On top of a flying camera's shell two upright plates cross, so that wind from any side pushes there as well as on the camera far below. This is the plate that is fitted last, from above.

- Area facing the wind: at least 0.018 m².
- Shell: its crown is a sphere of 348 mm radius, out to about 140 mm from the axis.
- The other plate is 3 mm thick and crosses at a right angle on the shell's axis. It is slotted from its top edge down to 33.3 mm above the crown.
- Two feet on the shell hold this plate with M4 screws, 72 mm either side of the axis and 4 mm above the crown's top. They are placed for a 3 mm plate.
- The crew handles it with bare hands.
- Ten a year; sun, rain, -10 to +40 °C.

A flat plate needs no tool, so I have it cut by water jet from 3 mm ASA sheet, which stands sunlight. A laser would melt the edges and give off hydrogen cyanide.

It is about 280 mm wide at the foot, 262 mm at the top, and reaches 67 mm above the crown. The lower edge follows the sphere 0.5 mm clear of it, so that the plate doesn't rub through the paint. That makes about 0.020 m². The upper corners are rounded to 26 mm for the crew's hands. The two lower corners are rounded to 3 mm: left sharp, they would be points of about 61°, which can scratch a hand.

The two plates are halved together. This one has a slot 3.3 mm wide from below, up to 33.7 mm above the crown. The other's slot ends at 33.3 mm, so 0.4 mm stays free and the slots don't set the height. Each plate steadies the other at the middle.

The holes for the M4 screws are 5.5 mm, which takes up the error of feet that are bonded on by hand. They also let a plate drop by 0.75 mm, which is more than its 0.5 mm over the shell, so 0.5 mm card goes under both plates while their screws are tightened.

The model, in CadQuery:

```python
"""Upper cap fin, lying flat: x runs across, y up and z through its thickness.

The shell's axis is x = 0, and the crown's top is at y = 718.
"""

import cadquery as cq

CLEAR = {3: 3.4, 4: 4.5, 5: 5.5, 6: 6.6, 16: 16.5}
SHELL = ((172, 453), (152, 683), 18, 718)
FIN_FOOT, FIN_TIP, FIN_TOP, FIN_CORNER, FIN_THICK, FIN_SCREW = 140, 131, 785, 26, 3, (72, 722)


def crown_radius(cover):
    _, (shoulder_r, shoulder_z), _, crown = cover
    return (shoulder_r**2 + (crown - shoulder_z) ** 2) / (2 * abs(crown - shoulder_z))


slot_from = SHELL[3]

shoulder_z, crown = SHELL[1][1], SHELL[3]
sphere = crown_radius(SHELL)

shell_crown = (
    cq.Workplane("XY")
    .center(0, crown - sphere)
    .circle(sphere + 0.5)
    .extrude(FIN_THICK)
)
slot = (
    cq.Workplane("XY")
    .center(0, slot_from)
    .rect(FIN_THICK + 0.3, FIN_TOP - crown + 0.4)
    .extrude(FIN_THICK)
)

result = (
    cq.Workplane("XY")
    .polyline([(FIN_FOOT, shoulder_z), (FIN_TIP, FIN_TOP), (-FIN_TIP, FIN_TOP), (-FIN_FOOT, shoulder_z)])
    .close()
    .extrude(FIN_THICK)
    .edges("|Z").edges(">Y").fillet(FIN_CORNER)
    .cut(shell_crown)
    .cut(slot)
    .edges("|Z").edges("<X or >X").fillet(3)  # the lower corners, for bare hands
    .faces(">Z").workplane(origin=(0, 0, FIN_THICK))
    .pushPoints([FIN_SCREW, (-FIN_SCREW[0], FIN_SCREW[1])])
    .hole(CLEAR[5])
)
```
